Above the main door of a 690 V cabinet on a tunnelling machine is a small opening that electricians use often. It needs a lid.

Positions are from the cabinet's centreline and, for heights, from the ground under the machine.

- The lid sits in a recess 613 wide, from 1126 (1 mm above the main door) to 1327 (under the roof).
- The opening is 300 × 140, centred at height 1226. A foam seal 13 wide and 14 high surrounds it.
- Steel blocks 10 high stand outside the seal, threaded M8 at ±188, height 1213, and M6 at 290, height 1238.
- Hand knobs go into the M8 threads, but the lid must not open without a tool.
- Spray and rock dust must stay out.

One per machine, 30 a year.

A flat lid that bears on the blocks does the whole job. Drawn down on them, it squeezes the foam from 14 to 10 mm and no further, however hard someone turns the knobs.

It is 611 × 199 mm, which leaves 1 mm to the walls and the roof, and 2 mm to the main door. I cut it from 5 mm S235. The knobs are 376 mm apart, and the plate between them has to press the foam evenly without folded edges.

Two 9 mm holes take the knobs. One 6.6 mm hole takes an M6 screw, which needs a spanner, so the knobs alone don't open the cabinet. The lid is laser-cut and painted. It has no hinge, so it lifts away and leaves the opening clear.

The model, in OpenSCAD:

```openscad
// Cabinet hatch.

$fn = 96;

SIDES = [-1, 1];  // left and right
CLEAR_6 = 6.6;
CLEAR_8 = 9;
SHEET = 3;
END_T = 6;
CABINET_X = [375, 1000];
CABINET_TOP = 1330;
HATCH_Z = 1126;
DOOR_T = 5;
KNOB_AT = [188, 1213];
DOOR_SCREW_X = 290;
HATCH_SCREW_Z = 1238;
CABINET_W = CABINET_X[1] - CABINET_X[0] - 2 * END_T;

HATCH_SCREW = [DOOR_SCREW_X, HATCH_SCREW_Z];
KNOBS = [for (s = SIDES) [s * KNOB_AT[0], KNOB_AT[1]]];

module holes(d, centres) {
    for (c = centres)
        translate(c) circle(d = d);
}

// Seen from outside the cabinet: x runs right from its centreline, y is the height from the ground, z points outward.
module door_plate(low, high) {
    linear_extrude(DOOR_T)
        difference() {
            translate([0, (low + high) / 2])
                square([CABINET_W - 2, high - low], center = true);
            children();
        }
}

door_plate(HATCH_Z + 1, CABINET_TOP - SHEET - 1) {
    holes(CLEAR_6, [HATCH_SCREW]);
    holes(CLEAR_8, KNOBS);
}
```
